Between the flexing cup of a strain-wave gear and a robot's upper arm sits a hub that turns with both, carries up to 333 N m and must not let grease through to the arm. It enters a 60 mm bore 2 mm deep in the arm. From that bore's floor, it takes sixteen M5 on a 50 mm circle that reach 7 mm into it, a seal ring of 60 mm bore from 2.1 to 8.5 mm, and a crossed-roller bearing of 60 mm bore from 8.5 to 16.5 mm; the cup's boss, 52 mm across with a 26 mm bore, sits at 23.2 mm under eight M8 on a 40 mm circle that reach 10.7 mm in. The fixed housing round it has a 72 mm bore beyond the bearing, and the yearly need is 1,200.

Grease stands on one side and the arm on the other, so the hub is solid and all its threads are blind. The two sets of holes together are deeper than the 23.2 mm between the faces. They are therefore clocked 11.25° apart and pass each other with about 0.8 mm of steel between at the closest.

C45 gives threads that take a high preload. The eight M8 hold 8 × 25 kN × 0.1 × 20 mm = 400 N m even when greasy, above the 333 N m peak.

The hub is turned from bar. The 60.005 mm journal and the 25.99 mm spigot for the cup are then ground in one holding, so the cup runs true to the bearing. A 65 mm collar stops the bearing's inner ring. It ends 1.2 mm below the cup, which is free to flex, and a 52 mm neck supports the boss alone.

CAD program (FreeCAD, mm):

```python
"""J2 output hub. The floor of the arm's bore is at z = -46, and z rises toward the cup."""

import math
import FreeCAD as App
import Part
from FreeCAD import Vector

LEAD = 0.5  # lead-in chamfers
PLAY = 0.04  # comes off each pilot
TIGHT_JOURNAL = 0.005
PITCH = {5: 0.8, 8: 1.25}
bearing_d, bearing_w = 60, 8
OUT_PILOT = 2
out, out_d, out_pcd, out_n, out_m = 46, 60, 50, 16, 5
hub_t, out_screw = 9, 20
depth, boss, boss_t, bore, boss_pcd, boss_m = 23.8, 52, 6.8, 26, 40, 8
spline_z = 1
CUP_PLAY = 1.2
CUP_SPIGOT = 2.5
CUP_SCREWS = 8
CLAMP_T = 2.5
CARRIER_GAP = 1
CARRIER_L = 5.5
GEAR_PLAY = 0.01
PRESSURE_RING_T = 4


def polar(r, angle):
    return r * math.cos(math.radians(angle)), r * math.sin(math.radians(angle))


def ring(pcd, n, start=0.0):
    return [polar(pcd / 2, start + 360 * k / n) for k in range(n)]


def turned(outer):
    """The solid inside a profile (r, z)."""
    points = [Vector(r, 0, z) for r, z in outer]
    face = Part.Face(Part.makePolygon(points + points[:1]))
    return face.revolve(Vector(0, 0, 0), Vector(0, 0, 1), 360)


def tap_drill(size, depth):
    """Diameter and depth of the hole under a thread."""
    pitch = PITCH[size]
    return size - pitch, depth + 2 * pitch


def taps(places, z, size, depth, way):
    """Blind threaded holes that start at z and go into the part along way."""
    core, deep = tap_drill(size, depth)
    tools = []
    for x, y in places:
        thread = Part.makeCylinder(size / 2, depth, Vector(x, y, z), way)
        drill = Part.makeCylinder(core / 2, deep - depth, Vector(x, y, z) + way * depth, way)
        tools.append(thread.fuse(drill))
    return tools


def output_hub():
    """Solid, with blind threads: it closes the grease room between the cup's boss and the link."""
    floor = spline_z - depth  # the flexspline's output face
    carrier_z = OUT_PILOT + CARRIER_GAP - out
    roller_z = carrier_z + CARRIER_L
    lead = 0.3

    pilot = (out_d - PLAY) / 2
    journal = (bearing_d + TIGHT_JOURNAL) / 2
    shoulder = (bearing_d + 5) / 2
    spigot = (bore - GEAR_PLAY) / 2
    pilot_z = OUT_PILOT - out
    shoulder_z = roller_z + bearing_w
    top = floor + CUP_SPIGOT

    hub = turned([
        (0, -out),
        (pilot - lead, -out),
        (pilot, -out + lead),
        (pilot, pilot_z),
        (journal, pilot_z + LEAD),
        (journal, shoulder_z),
        (shoulder - lead, shoulder_z),
        (shoulder, shoulder_z + lead),
        (shoulder, floor - CUP_PLAY - lead),
        (shoulder - lead, floor - CUP_PLAY),
        (boss / 2, floor - CUP_PLAY),
        (boss / 2, floor - lead),
        (boss / 2 - lead, floor),
        (spigot, floor),
        (spigot, top - lead),
        (spigot - lead, top),
        (0, top),
    ])

    cup_screw = 2 * boss_m + 4
    cup_holes = ring(boss_pcd, CUP_SCREWS, 180 / out_n)
    cup_screws = taps(cup_holes, floor, boss_m, cup_screw - boss_t - CLAMP_T + 2, Vector(0, 0, -1))

    out_thread = out_screw - hub_t - PRESSURE_RING_T + 1.5
    output_holes = ring(out_pcd, out_n)
    link_screws = taps(output_holes, -out, out_m, out_thread, Vector(0, 0, 1))

    return hub.cut(cup_screws + link_screws)


result = output_hub()
Part.show(result)
```
